- Lower of two hub plates, 36 mm apart, in an 11.5 kg six-rotor drone.
- Datum: hub centre; x along one arm, y rearward; mm.
- Six arm brackets, every 60° from x: four M3 each, radii 146 and 155.5, ±10 across.
- Spacers and mast block, M3: radius 137 at 30/150/210/270/330°; (0,±95), (0,129), (0,139).
- Power board, M3: radius 57 at 30/150/210/330°.
- Leg lugs, M3: (±114,±12.5).
- Payload hangers, 2.9 mm screws: (±20.5,±70), (±39.5,±70).
- Battery-socket holder, same screws: (0,-112), (±47,-112).
- M8 sockets: (±13,110). Aerials, 6.35 mm: radii 103 and 125 at 30°.
- Lead ties, 4 mm holes: radius 90 every 60°; (±66,±58), (-67.5,-35), (-68.5,-20.6), (-71,40.5), (-40.5,97), (-41.8,-91.5).
- Fingers must grip battery plugs at x ±23, ahead of y -124.
- Each arm's lift, 40 N at 399 from its bracket's screws, pulls outward with 443 N.
- Outdoors; 50 a year.

The plate ties six arms together and carries the payload, legs and power board, so it wants strength in its plane and many accurate holes. Laser-cut 7075 sheet, 2 mm thick, gives both without tooling. It is anodised, as bare 7075 corrodes outdoors.

At a bracket's screws at least 34 mm of width remains. Less two 3.2 mm holes, 443 N gives 443 / (27.6 x 2) = 8 MPa. That leaves room to lighten the plate.

- The outline is a hexagon 290 mm across flats, with its corners widened into 34 mm tabs that end at radius 163 under the brackets.
- Eight windows lie in pairs beside 18 mm ribs at 30, 150, 210 and 330°. The ribs run out to the spacers, and one carries both aerials.
- Front and rear stay whole for the battery and payload sockets.
- Two 28 mm notches start at y = -122, so that fingers get under the battery plugs.
- A 56 mm hole opens the centre.

The rim and larger openings are chamfered 0.3 mm on both faces for hands and leads. The notches are rounded to 3 mm with the rest of the outline, as they would otherwise meet the front edge in four square corners, right where fingers reach in.

CAD program (CadQuery, mm):

```python
"""Bottom plate; z counts up from its underside, 20 below the hub's centre."""

import math
import cadquery as cq

ARMS = 6
ARM_STEP = 360 / ARMS
M3_CLEAR = 3.2
BOTTOM_T = 2
PLATE_R = 163
BOTTOM_SIDE_R = 145
TAB_W = 34
EDGE_BREAK = 0.3  # both plates are chamfered on both faces, at the rim and at every opening of more than 40 round
WINDOW_R, WINDOW_RIB, WINDOW_SPOKE, WINDOW_ANGLES, BELLY_HOLE_D = (98, 135), 9, 26, (30, 150, 210, 330), 56  # front and rear carry the sockets, and stay whole
LEAD_SLOT_AT = (108, 58)
FINGER_NOTCH_Y = -122
FINGER_NOTCH_W = 28
NOTCH_R = 3
SPACER_R = 137
INNER_SPACER_Y = 95
ROOT_R = 164
BRACKET_L = 22
BRACKET_SCREWS = [(x, y) for x in (-18, -8.5) for y in (-10, 10)]
LEG_X = 131
LEG_LUG_SCREWS = [(-17, -12.5), (-17, 12.5)]
RAIL_X = 30
HANGER_Y = 70
HANGER_SCREW_X = 9.5
PAYLOAD_SOCKET_AT, PAYLOAD_PORT_AT = (13, 110), (-13, 110)
M8_D = 8
MAST_BLOCK_SCREWS = [(0, 129), (0, 139)]
SMA_D = 6.35
PANEL_PLAY = 0.2
DIPOLE_ANGLE = 30
DIPOLE_R = (103, 125)
BOARD_HOLE_R = 57
BOARD_HOLE_ANGLES = (30, 150, 210, 330)
BUS_AT = (-32, -12)
POWER_AT = (-32, 10)
BACKUP_AT = (-29, 23)
XT90_AT = (23, -118.5, -8)
XT90_FLANGE = (40, 13, 2.5)
HOLDER = (104, 8, 18)
HOLDER_SCREW_X = 47
HOLDER_Y = XT90_AT[1] + XT90_FLANGE[2] + HOLDER[1] / 2
PILOT_X = -108
PILOT_PORTS = {"satellite": (15, 1), "receiver": (5, 1), "backup": (-5, 1), "payload": (-15, 1), "radio": (15, -1), "bus": (5, -1), "power": (-5, -1), "button": (-15, -1)}
BUTTON_AT = (24, -156, -37)
BUTTON_LEAD_X = BUTTON_AT[0] - 16
ANCHOR_HOLE = 4
ARM_ANCHOR_R = 90
CROSS_ANCHOR_X = 66


def polar(r, angle):
    return r * math.cos(math.radians(angle)), r * math.sin(math.radians(angle))


def mirrored(x, y):
    return [(sx * x, sy * y) for sy in (1, -1) for sx in (1, -1)]


def lead_anchor(port, end, share):
    """Place of a tie, a share of the way from the slot behind a port of the flight controller to the lead's other end."""
    x, side = PILOT_PORTS[port]
    start = cq.Vector(PILOT_X + x, side * LEAD_SLOT_AT[1])
    run = cq.Vector(*end) - start
    return (start + run * share).toTuple()[:2]


ARM_ANCHORS = [polar(ARM_ANCHOR_R, ARM_STEP * k) for k in range(ARMS)]
SIGNAL_ANCHORS = [lead_anchor("bus", BUS_AT, 0.5), lead_anchor("power", POWER_AT, 0.55), lead_anchor("backup", BACKUP_AT, 0.5), lead_anchor("payload", PAYLOAD_PORT_AT, 0.75),
                  lead_anchor("button", (BUTTON_LEAD_X, HOLDER_Y), 0.62), *mirrored(CROSS_ANCHOR_X, LEAD_SLOT_AT[1])]
DIPOLES = [polar(r, DIPOLE_ANGLE) for r in DIPOLE_R]
OUTER_SPACERS = [polar(SPACER_R, ARM_STEP * (k + 0.5)) for k in range(ARMS) if k != 1]  # the mast's block stands in the sixth place
INNER_SPACERS = [(0, INNER_SPACER_Y), (0, -INNER_SPACER_Y)]
SPACERS = OUTER_SPACERS + INNER_SPACERS
BOARD_HOLES = [polar(BOARD_HOLE_R, a) for a in BOARD_HOLE_ANGLES]
XT90S = [XT90_AT[0], -XT90_AT[0]]
HOLDER_SCREWS = [(s * HOLDER_SCREW_X, HOLDER_Y) for s in (1, 0, -1)]
ROOT_SCREWS = [polar(math.hypot(ROOT_R + x, y), ARM_STEP * k + math.degrees(math.atan2(y, ROOT_R + x))) for k in range(ARMS) for x, y in BRACKET_SCREWS]
LEG_SCREWS = [(s * (LEG_X + x), s * y) for s in (1, -1) for x, y in LEG_LUG_SCREWS]
HANGER_SCREWS = [(x + s * HANGER_SCREW_X, y) for x, y in mirrored(RAIL_X, HANGER_Y) for s in (1, -1)]
BOTTOM_HOLES = ROOT_SCREWS + SPACERS + MAST_BLOCK_SCREWS + BOARD_HOLES + LEG_SCREWS + HANGER_SCREWS + HOLDER_SCREWS


slope = math.tan(math.radians(ARM_STEP / 2))
window = (
    cq.Workplane("XY")
    .polyline([(r, WINDOW_RIB) for r in WINDOW_R] + [(r, r * slope - WINDOW_SPOKE) for r in WINDOW_R[::-1]])
    .close()
    .extrude(BOTTOM_T)
    .edges("|Z")
    .fillet(5)
    .mirror("XZ", union=True)
)

flat_to_corner = 1 / math.cos(math.radians(ARM_STEP / 2))
tabs = (
    cq.Workplane("XY")
    .polarArray(PLATE_R - BRACKET_L, 0, 360, ARMS)
    .rect(2 * BRACKET_L, TAB_W)
    .extrude(BOTTOM_T)
)
limit = (
    cq.Workplane("XY")
    .transformed(rotate=(0, 0, ARM_STEP / 2))
    .polygon(ARMS, 2 * PLATE_R * flat_to_corner)
    .extrude(BOTTOM_T)
)
notches = (
    cq.Workplane("XY")
    .pushPoints([(x, FINGER_NOTCH_Y - FINGER_NOTCH_W) for x in XT90S])
    .rect(FINGER_NOTCH_W, 2 * FINGER_NOTCH_W)
    .extrude(BOTTOM_T)
)
plate = (
    cq.Workplane("XY")
    .polygon(ARMS, 2 * BOTTOM_SIDE_R * flat_to_corner)
    .extrude(BOTTOM_T)
    .union(tabs)
    .intersect(limit)
    .cut(notches)
    .edges("|Z")
    .fillet(NOTCH_R)  # the tabs' corners and the notches', also at the front edge, where fingers reach in
)
for angle in WINDOW_ANGLES:
    plate = plate.cut(window.rotate((0, 0, 0), (0, 0, 1), angle))
plate = plate.cut(cq.Workplane("XY").circle(BELLY_HOLE_D / 2).extrude(BOTTOM_T))

# the rim and the windows, on both faces
plate = plate.faces("|Z").edges().chamfer(EDGE_BREAK)

plate = (
    plate.faces(">Z")
    .workplane(origin=(0, 0, 0))
    .pushPoints([PAYLOAD_SOCKET_AT, PAYLOAD_PORT_AT])
    .hole(M8_D + PANEL_PLAY)
    .pushPoints(DIPOLES)
    .hole(SMA_D + PANEL_PLAY)
    .pushPoints(ARM_ANCHORS + SIGNAL_ANCHORS)
    .hole(ANCHOR_HOLE)
    .pushPoints(BOTTOM_HOLES)
    .hole(M3_CLEAR)
)

result = plate
```
